Two of these rails form the lower level of a take-out tool's frame, 200 a year, and hold brackets and air blocks that users shift by hand on M4 slot nuts for a 6 mm slot. Measured from the rail's middle, a robot plate supports it from below around x = 29.5, on keys 6.1 mm wide and 3 mm high, its edges 50 mm to either side; two 25 mm square side rails cross its top at x = ±132.5 and have the same slot underneath. Each side rail brings at most 15 N, and the ends should finish level with the side rails' outer faces, including a 2 mm end cap.

Accessories must slide and clamp anywhere, so I take stock 25 x 25 mm extrusion in 6063, with a 6.2 mm groove in all four sides. At this volume it only needs sawing and two holes.

The side rails' outer faces lie at 132.5 + 12.5 = 145 mm. Less the 2 mm cap, that gives half of 286 mm.

At x = ±132.5 an M4 screw goes up through the rail into the side rail's nut. Its counterbore is 8 mm deep, just past the groove's 7.5 mm floor, so the head gets a full seat and stays inside the rail.

The longer overhang is 112 mm from the plate's edge, and 15 N there makes 1.7 N m. The four corner webs alone, 28 mm² each and 9.5 mm off the axis, would bear that at about 2 MPa.

CAD program (CadQuery, mm):

```python
"""Cross rail."""

import cadquery as cq

M4_CLEAR = 4.5
M4_HEAD_CLEAR = 7.5
RAIL, RAIL_R = 25, 1
GROOVE, LIP = 6.2, 1.8
CHANNEL, CHANNEL_SIDE, CHANNEL_FLOOR, GROOVE_DEPTH = 13, 4.7, 7.4, 7.5
CORE_HOLE, CORNER_HOLE, CORNER_PITCH = 5, 3.2, 19
CROSS_L = 286
SIDE_PITCH = 265
CROSSING_BORE_DEPTH = 8


def rail(length):
    top = RAIL / 2
    half = [(GROOVE / 2, top), (GROOVE / 2, top - LIP), (CHANNEL / 2, top - LIP), (CHANNEL / 2, top - CHANNEL_SIDE), (CHANNEL_FLOOR / 2, top - GROOVE_DEPTH)]
    groove = (
        cq.Workplane("YZ")
        .polyline(half[::-1] + [(-x, y) for x, y in half])
        .close()
        .extrude(length / 2, both=True)
    )
    body = cq.Workplane("XY").box(length, RAIL, RAIL).edges("|X").fillet(RAIL_R)
    for angle in (0, 90, 180, 270):
        body = body.cut(groove.rotate((0, 0, 0), (1, 0, 0), angle))
    return (
        body.edges("|X")
        .filter(lambda e: min(abs(e.Center().y), abs(e.Center().z)) < top - 2 * RAIL_R)
        .fillet(0.4)
        .faces(">X")
        .workplane(origin=(0, 0, 0))
        .hole(CORE_HOLE)
        .faces(">X")
        .workplane(origin=(0, 0, 0))
        .rarray(CORNER_PITCH, CORNER_PITCH, 2, 2)
        .hole(CORNER_HOLE)
    )


result = (
    rail(CROSS_L)
    .copyWorkplane(cq.Workplane("YX", origin=(0, 0, -RAIL / 2)))
    .rarray(1, SIDE_PITCH, 1, 2)  # screws into the side rails
    .cboreHole(M4_CLEAR, M4_HEAD_CLEAR, CROSSING_BORE_DEPTH)
)
```
